To change a burner's flame from yellow to blue, the user moves this part along the mixing tube so that it covers or clears the air ports. The tube is 15 mm across; from the face it stands on, two opposite 6 mm ports are centred at 11.3 mm, and a 16.2 mm bead at 45.9 mm ends the free length, while the face below is 16.6 mm across. The setting must hold by itself, move with 20 N or less and be made with one hand before lighting; nothing may reach more than 25 mm from the tube's axis, and the tube gets hot enough to rule out plastics. Plan for 50,000 a year.

One piece of 0.5 mm spring strip can be slide, clamp and handle together. It is stamped from 301 and curled to a free bore of 14.6 mm, so the 15 mm tube springs it open and it holds anywhere. I estimate 72 N of grip in all; with friction of 0.2 it starts to slide at 14 N, to be tested.

Its two ends narrow to arms 8 mm high, which pass each other and turn out into finger tabs, 19 mm from the axis. Because they cross, pinching the tabs widens the band. The two halves are alike, one upside down, joined by a 0.5 mm flat at the back.

The band is 18 mm high, which covers the ports while its cut-away front faces between them. Both the bead and the face below stand out beyond its bore and end its travel. The tabs' bends have a 2 mm inner radius, four thicknesses, and their corners are rounded.

CAD program (FreeCAD, mm):

```python
"""Air sleeve. In its free shape, which the tube springs open: two like halves, one upside down, on the flat back."""

import FreeCAD as App
import Part
from FreeCAD import Vector

TUBE_D = 15
SLEEVE_T = 0.5
SLEEVE_H = 18
SLEEVE_BORE, SLEEVE_FLAT = TUBE_D - 0.4, SLEEVE_T  # two halves are curled under size from a flat at the back, and grip the tube between it and the arms
ARM_H, ARM_GAP, ARM_CROSS = 8, 46, 4  # the arms leave the band and pass each other, in degrees from the middle
TAB_END, TAB_ROUND = 19, 2
TAB_BEND = 4 * SLEEVE_T  # the tightest bend that spring strip takes

O, X, Z = Vector(0, 0, 0), Vector(1, 0, 0), Vector(0, 0, 1)

inner, outer = SLEEVE_BORE / 2, SLEEVE_BORE / 2 + SLEEVE_T
band = Part.makeCylinder(outer, SLEEVE_H, O, Z, 180 - ARM_GAP).cut(Part.makeCylinder(inner, SLEEVE_H))
band = band.rotated(O, Z, -180)

# The lower arm passes the middle and turns out into a finger tab
knee = Vector(outer + TAB_BEND, SLEEVE_T, 0)
edges, starts, ends = [], [], []
for r in (inner, outer):
    bend = knee.x - r
    arc = Part.makeCircle(r, O, Z, -ARM_CROSS - ARM_GAP, 0)
    turn = Part.makeCircle(bend, knee, Z, 90, 180)
    end = Vector(TAB_END, knee.y + bend, 0)
    edges += [
        arc,
        Part.makeLine(Vector(r, 0, 0), Vector(r, SLEEVE_T, 0)),
        turn,
        Part.makeLine(Vector(knee.x, knee.y + bend, 0), end),
    ]
    starts.append(arc.valueAt(arc.FirstParameter))
    ends.append(end)
edges += [Part.makeLine(*starts), Part.makeLine(*ends)]
arm = Part.Face(Part.Wire(Part.sortEdges(edges)[0])).extrude(Vector(0, 0, ARM_H))
corners = [e for e in arm.Edges
           if abs(e.CenterOfMass.x - TAB_END) < 1e-5 and abs(e.Length - SLEEVE_T) < 1e-5]
arm = arm.makeFillet(TAB_ROUND, corners).rotated(O, Z, ARM_CROSS)
half = arm.fuse(band).removeSplitter()

flat = Part.makeBox(SLEEVE_T, SLEEVE_FLAT, SLEEVE_H, Vector(-outer, -SLEEVE_FLAT / 2, 0))
lower = half.translated(Vector(0, -SLEEVE_FLAT / 2, 0))
upper = half.rotated(O, X, 180).translated(Vector(0, SLEEVE_FLAT / 2, SLEEVE_H))
sleeve = flat.multiFuse([lower, upper]).removeSplitter()

result = sleeve
Part.show(result)
```
